This housing encloses a belt stage at the rear of a slide and carries the motor. Datum: screw axis at the rear cover's plane, x forward, z up, mm.

Two 24-teeth pulleys fill x 6 to 26.5 at z 0 and -63; the upper has flanges 26 across, and the 9 mm belt pulls with 170 N. At x 38 comes the bearing block, 47 wide, z -30 to 19. From it an oval retainer stands out 7.8 with its screw heads: 32 across, with ears of radius 4.5 at y ±17. The slide body lies 25 beyond that face, with M4 threads at y ±17.5, z -24 and 12.

The motor's plate, 67.6 wide, bears at x 23 below z -34.5. Its M4 threads lie at y ±24, z -52 and -74, and it must shift 2 up or down. A 2 mm cover closes the rear. We build 50 a year.

At 50 a year a casting's tooling does not pay, so the housing is milled from 6061, mostly from the cover's side.

The belt's chamber is 32 wide and 20.5 deep, which leaves 3 mm round the flanges. Openings 29 wide let the pulleys through; the lower one is lengthened by 4 for the motor's shift. The plate's screws pass through slots 4.5 wide, with their heads sunk 17 deep on a 6 mm floor, so the belt is tensioned from behind with the cover off.

Four wells, 8.6 wide and 23 deep, take the long M4 screws that clamp housing and bearing block to the body. A relief 8.5 deep in the front clears the retainer's screws by 0.7.

Just above the motor's plate the housing is 23 deep, with a ledge 10 thick at its rear as wide as the foot. Less the chamber, that leaves about 630 mm², which the belt's 170 N presses with 0.3 MPa.

The part in FreeCAD (millimetres):

```python
"""Belt housing."""

import math
import FreeCAD as App
import Part
from FreeCAD import Vector

PITCH = {1.6: 0.35, 2: 0.4, 2.5: 0.45, 3: 0.5, 4: 0.7, 5: 0.8}  # metric coarse threads
CLEARANCE = {2: 2.4, 2.5: 2.9, 3: 3.4, 4: 4.5}  # ISO 273, medium
CORE_EXTRA = 2.5  # pitches drilled past a blind thread
POINT_ANGLE = 140  # of the drills
XP = Vector(1, 0, 0)


def tapped(d, places, way, depth):
    """Cutters for blind threaded holes."""
    pilot, deep = pilot_of(d, depth)
    cutters = []
    for at in places:
        thread = Part.makeCylinder(d / 2, depth, at, way)
        core = Part.makeCylinder(pilot / 2, deep, at, way)
        point = Part.makeCone(pilot / 2, 0, point_of(pilot), at + way * deep, way)
        cutters.append(thread.fuse([core, point]))
    return cutters


def clearance(size, places, way, depth):
    """Cutters for through holes."""
    return [Part.makeCylinder(CLEARANCE[size] / 2, depth + 0.2, at, way) for at in places]


def pilot_of(d, depth):
    """Diameter and full depth of the drill that opens a hole."""
    return round(d - PITCH[d] + 0.001, 2 if d < 3 else 1), depth + CORE_EXTRA * PITCH[d]


def point_of(d):
    """Length of a drill's point."""
    return d / 2 / math.tan(math.radians(POINT_ANGLE / 2))


def block(xs, ys, zs):
    """A box between limits."""
    return Part.makeBox(xs[1] - xs[0], ys[1] - ys[0], zs[1] - zs[0], Vector(xs[0], ys[0], zs[0]))


def line(a, b):
    return Part.LineSegment(a, b).toShape()


def arc(a, b, c):
    return Part.Arc(a, b, c).toShape()


def slot(y, low, high, r, depth):
    """An upright slot from the front, with its end arcs centred at low and high."""
    a, b = Vector(0, y + r, low), Vector(0, y + r, high)
    c, d = Vector(0, y - r, high), Vector(0, y - r, low)
    wire = Part.Wire([
        line(a, b),
        arc(b, Vector(0, y, high + r), c),
        line(c, d),
        arc(d, Vector(0, y, low - r), a),
    ])
    return Part.Face(wire).extrude(XP * depth)


def across(half):
    return (-half, half)


AXIS_Z = 97  # the screw's axis; heights of the slide's pieces count from it
BODY_X = 65
END_SCREWS = [(y, z) for y in across(17.5) for z in (-24, 12)]
BLOCK_HALF, BLOCK_TOP, BLOCK_LOW = 23.5, 19, -30
BEARING_BLOCK_L = 25
RETAINER_R = 16
RETAINER_EAR = 4.5
RETAINER_Y = 17
BELT_PITCH = 3
BELT_TEETH = 66
PULLEY_TEETH = 24
BELT_CENTRES = (BELT_TEETH - PULLEY_TEETH) * BELT_PITCH / 2
COVER_T = 2
HOUSING_L = BODY_X - BEARING_BLOCK_L - COVER_T
FOOT_HALF, FOOT_L, LEDGE_L, FOOT_TOP = 33.8, 23, 10, -34.5  # the wide lower part, and the ledge along its rear
LEDGE_R = 1.8  # under the ledge
CHAMBER_R, CHAMBER_L, OPENING_R, ADJUST = 16, 20.5, 14.5, 2
RETAINER_ROOM, RETAINER_PLAY, END_SCREW_SINK = 8.5, 0.7, 23
TENSION_SCREWS = [(y, -BELT_CENTRES + z) for y in across(24) for z in across(11)]
TENSION_SEAT, TENSION_SLOT, END_SCREW_WELL = 17, 9.6, 8.6
COVER_SCREWS = [(y, -6) for y in across(19.7)] + [(y, -91) for y in across(28)]
HOUSING_HOLES = dict(
    ends=clearance(4, [Vector(END_SCREW_SINK, y, z) for y, z in END_SCREWS], XP, HOUSING_L - END_SCREW_SINK),
    cover=tapped(3, [Vector(0, y, z) for y, z in COVER_SCREWS], XP, 7),
)


def retainer_outline(x, more=0):
    """An oval flange: a round middle and two ears, joined by tangents."""
    big, small = RETAINER_R + more, RETAINER_EAR + more
    c = (big - small) / RETAINER_Y
    s = math.sqrt(1 - c * c)
    mid_y, mid_z = big * c, big * s
    ear_y, ear_z = RETAINER_Y + small * c, small * s
    tip = RETAINER_Y + small
    return Part.Face(Part.Wire([
        arc(Vector(x, ear_y, -ear_z), Vector(x, tip, 0), Vector(x, ear_y, ear_z)),
        line(Vector(x, ear_y, ear_z), Vector(x, mid_y, mid_z)),
        arc(Vector(x, mid_y, mid_z), Vector(x, 0, big), Vector(x, -mid_y, mid_z)),
        line(Vector(x, -mid_y, mid_z), Vector(x, -ear_y, ear_z)),
        arc(Vector(x, -ear_y, ear_z), Vector(x, -tip, 0), Vector(x, -ear_y, -ear_z)),
        line(Vector(x, -ear_y, -ear_z), Vector(x, -mid_y, -mid_z)),
        arc(Vector(x, -mid_y, -mid_z), Vector(x, 0, -big), Vector(x, mid_y, -mid_z)),
        line(Vector(x, mid_y, -mid_z), Vector(x, ear_y, -ear_z)),
    ]))


def foot_outline():
    """The wide part seen from the side, with the fillet under its ledge."""
    y = -FOOT_HALF
    corners = [
        Vector(LEDGE_L, y, FOOT_TOP + LEDGE_R),
        Vector(LEDGE_L, y, BLOCK_LOW),
        Vector(0, y, BLOCK_LOW),
        Vector(0, y, -AXIS_Z),
        Vector(FOOT_L, y, -AXIS_Z),
        Vector(FOOT_L, y, FOOT_TOP),
        Vector(LEDGE_L + LEDGE_R, y, FOOT_TOP),
    ]
    edges = [line(a, b) for a, b in zip(corners, corners[1:])]
    reach = LEDGE_R * (1 - math.sqrt(0.5))
    edges.append(arc(corners[-1], Vector(LEDGE_L + reach, y, FOOT_TOP + reach), corners[0]))
    return Part.Face(Part.Wire(edges))


foot = foot_outline().extrude(Vector(0, 2 * FOOT_HALF, 0))
housing = foot.fuse([
    block((0, FOOT_L), across(BLOCK_HALF), (-AXIS_Z, BLOCK_TOP)),
    block((0, HOUSING_L), across(BLOCK_HALF), (BLOCK_LOW, BLOCK_TOP)),
]).removeSplitter()

# the belt's chamber
housing = housing.cut(slot(0, -(BELT_CENTRES + ADJUST), 0, CHAMBER_R, CHAMBER_L))

# the pulleys pass through these
housing = housing.cut(Part.makeCylinder(OPENING_R, HOUSING_L, Vector(0, 0, 0), XP))
housing = housing.cut(slot(0, -BELT_CENTRES - ADJUST, ADJUST - BELT_CENTRES, OPENING_R, HOUSING_L))

# wells for the four long screws
for y, z in END_SCREWS:
    housing = housing.cut(Part.makeCylinder(END_SCREW_WELL / 2, END_SCREW_SINK, Vector(0, y, z), XP))

# the motor plate slides in these to tension the belt
for width, depth in ((TENSION_SLOT, TENSION_SEAT), (CLEARANCE[4], FOOT_L)):
    for y, z in TENSION_SCREWS:
        housing = housing.cut(slot(y, z - ADJUST, z + ADJUST, width / 2, depth))

housing = housing.cut(retainer_outline(HOUSING_L - RETAINER_ROOM, RETAINER_PLAY).extrude(XP * RETAINER_ROOM))

for group in HOUSING_HOLES.values():
    for cutter in group:
        housing = housing.cut(cutter)

result = housing.removeSplitter()
Part.show(result)
```
